A robot's cast base has a small opening in its side, where a grease overflow tube ends. This part closes the opening and holds the tube's outlet where a fitter can reach it.

Requirements, measured from the middle of the opening:
- Opening 36 mm wide and 76 mm high, in a flat pad at least 66 mm wide that runs 62 mm up and down
- Four M5 threads in the pad, at 20 mm to either side and 49 mm up and down
- Carries a bulkhead union M12x1 at the middle, with a 26 mm thread, a 17 mm hexagon outside and a lock nut inside
- Keeps dust out and stray grease in; no pressure
- Must stay flat when the union's nut is tightened
- Yearly need: 200

This is a flat lid with one fitting in it, so a laser-cut blank of S235 does the whole job without bending or machining. At 60 x 116 mm it overlaps the opening by 12 mm at the sides and 20 mm above and below, and stays within the pad.

The plate is 4 mm thick. That is stiff enough over a 36 mm gap to take the union's nut, and leaves most of the 26 mm thread free for nut and tube. The union passes through a 12.5 mm hole. Four 5.5 mm holes take the M5 screws, with their centres 9 to 10 mm from the edges.

The corners are rounded to 5 mm. The blank is tumbled to take off the burr, then powder-coated against shop dust and grease. Liquid gasket seals the joint, so no groove is needed.

The model, in build123d:

```python
"""Port cover."""

import math
from collections import namedtuple
from build123d import *

PITCH = {3: 0.5, 4: 0.7, 5: 0.8, 6: 1, 8: 1.25, 10: 1.5, 12: 1.75, 16: 2, 20: 2.5}
CLEAR = {3: 3.4, 4: 4.5, 5: 5.5, 6: 6.6, 8: 9, 10: 11, 12: 13.5, 16: 17.5, 20: 22}
PANEL_T = 4
PORT_W = 60
PORT_H = 116
PORT_SCREWS = [(u, v) for u in (-20, 20) for v in (-49, 49)]
CUT = Mode.SUBTRACT
Seat = namedtuple("Seat", "name d top floor rough at lead island", defaults=(0, (0, 0), 0, 0))
Pocket = namedtuple("Pocket", "name outline top floor rough", defaults=(None,))
Groove = namedtuple("Groove", "name d top floor rough")
Sheet = namedtuple("Sheet", "t outline holes flanges windows", defaults=((), ()))  # holes: (x, y, d), (x, y, w, h) or (x, y, w, h, corner radius); windows: outlines


def shifted(points, by):
    return [(x + by[0], y + by[1], *rest) for x, y, *rest in points]


def oblong(w, h, r=0, at=(0, 0)):
    return shifted([(-w / 2, -h / 2, r), (w / 2, -h / 2, r), (w / 2, h / 2, r), (-w / 2, h / 2, r)], at)


def outline(points):
    """A face through (x, y) or (x, y, corner radius)."""
    spots, corners = [Vector(*p[:2]) for p in points], []
    for k, p in enumerate(points):
        here, r = spots[k], p[2] if len(p) > 2 else 0
        back, on = (spots[k - 1] - here).normalized(), (spots[(k + 1) % len(spots)] - here).normalized()
        half = math.radians(back.get_angle(on)) / 2
        corners.append([here + back * (r / math.tan(half)), here + (back + on).normalized() * (r / math.sin(half) - r), here + on * (r / math.tan(half))] if r else [here])
    edges = []
    for this, following in zip(corners, corners[1:] + corners[:1]):
        edges += [Edge.make_three_point_arc(*this)] if len(this) > 1 else []
        edges += [Edge.make_line(this[-1], following[0])] if (this[-1] - following[0]).length > 1e-5 else []
    return Face(Wire(edges))


def spun(profile, at=((0, 0),)):
    solid = Solid.revolve(Plane.XZ * outline(profile), 360, Axis.Z)
    return [Pos(x, y) * solid for x, y in at]


def spin(profile, on=Plane.XY, mode=Mode.ADD, at=((0, 0),)):
    """Revolves (radius, height) about the plane's normal, once at each point."""
    add([on.location * solid for solid in spun(profile, at)], mode=mode)


def rod(d, z0, z1, on=Plane.XY, mode=Mode.ADD, at=((0, 0),)):
    spin([(0, z0), (d / 2, z0), (d / 2, z1), (0, z1)], on, mode, at)


def pad(points, z0, z1, on=Plane.XY, mode=Mode.ADD, draft=0):
    """Extrudes an outline from z0 to z1."""
    extrude(on.offset(z0) * outline(points), abs(z1 - z0), dir=on.z_dir * (z1 - z0), mode=mode) if not draft else taper(points, z0, z1, on, mode, draft)


def taper(points, z0, z1, on, mode, draft):
    """Lofts an outline to a smaller copy, whose sides lean in by the draft or more."""
    box, lean = outline(points).bounding_box(), 2 * abs(z1 - z0) * math.tan(math.radians(draft))
    (cx, cy, _), fx, fy = box.center(), 1 - lean / box.size.X, 1 - lean / box.size.Y
    small = [(cx + (x - cx) * fx, cy + (y - cy) * fy, *(r * min(fx, fy) for r in rest)) for x, y, *rest in points]
    loft([on.offset(z0) * outline(points), on.offset(z1) * outline(small)], ruled=True, mode=mode)


def tap_drill(holes):
    """Diameter and depth of the hole under a thread."""
    pitch = holes.pitch or PITCH[holes.d]
    return round(holes.d - pitch + 0.01, 1), holes.depth + 3 * pitch


def cutters(f):
    """What a feature takes away."""
    if isinstance(f, Pocket):
        return [Solid.extrude(Pos(0, 0, f.floor) * outline(f.outline), (0, 0, f.top - f.floor))]
    r = f.d / 2
    if isinstance(f, Seat):
        i = f.island / 2
        mouth = [(r, f.top - f.lead), (r + f.lead, f.top)] if f.lead and not i else [(r, f.top)]
        tip = [(i - f.lead, f.top), (i, f.top - f.lead)] if f.lead and i else [(i, f.top)]
        return spun([(i, f.floor), (r, f.floor), *mouth, *tip], [f.at])
    if isinstance(f, Groove):
        return spun([(0, f.floor), (r, f.floor), (r, f.top), (0, f.top)])
    if f.how == "tap":
        core, deep = tap_drill(f)
        return spun([(0, f.top), (r, f.top), (r, f.top - f.depth), (core / 2, f.top - f.depth), (core / 2, f.top - deep), (0, f.top - deep - 0.3 * core)], f.at)
    return spun([(0, f.top), (r, f.top), (r, f.top - f.depth), (0, f.top - f.depth - (0 if f.how == "flat" else 0.3 * f.d))], f.at)


def machine(setups):
    """Cuts the listed seats, pockets and holes."""
    for on, features in setups:
        add([on.location * cutter for f in features for cutter in cutters(f)], mode=CUT)


def pierce(holes, t, on=Plane.XY):
    for x, y, *size in holes:
        pad(oblong(*(*size, 2)[:3], (x, y)), -t, 2 * t, on, CUT) if len(size) > 1 else rod(size[0], -t, 2 * t, on, CUT, [(x, y)])


def bend_radius(t):
    return t if t < 5 else 1.5 * t if t <= 10 else math.ceil(2.25 * t)


def folded(sheet):
    """A plate on z = 0 with square flanges."""
    t, middle = sheet.t, bend_radius(sheet.t) + sheet.t / 2
    with BuildPart() as piece:
        pad(sheet.outline, 0, t)
        pierce(sheet.holes, t)
        for window in sheet.windows:
            pad(window, 0, t, mode=CUT)
        for flange in sheet.flanges:
            a, b = (Vector(*sheet.outline[k % len(sheet.outline)][:2]) for k in (flange.edge, flange.edge + 1))
            along, up = (b - a).normalized(), Vector(0, 0, flange.way)
            out, centre = along.cross(Vector(0, 0, 1)), a + Vector(0, 0, t / 2) + up * middle
            end = Face(Wire.make_polygon([a, b, b + Vector(0, 0, t), a + Vector(0, 0, t)]))
            add(Solid.revolve(end, 90, Axis(centre, out.cross(up))))
            wall = Plane(centre + (b - a) / 2 + out * (middle - flange.way * t / 2), x_dir=along, z_dir=along.cross(up))
            pad(oblong((b - a).length, flange.length, 0, (0, flange.length / 2)), 0, t, wall)
            pierce(flange.holes, t, wall)
    return piece.part


def holes(points, d):
    return [(x, y, d) for x, y in points]


PORT_COVER = Sheet(PANEL_T, oblong(PORT_W, PORT_H, 5), holes(PORT_SCREWS, CLEAR[5]) + [(0, 0, 12.5)])
sheet = PORT_COVER
cuts = ()

with BuildPart() as piece:
    add(folded(sheet))
    machine(cuts)

result = piece.part
```
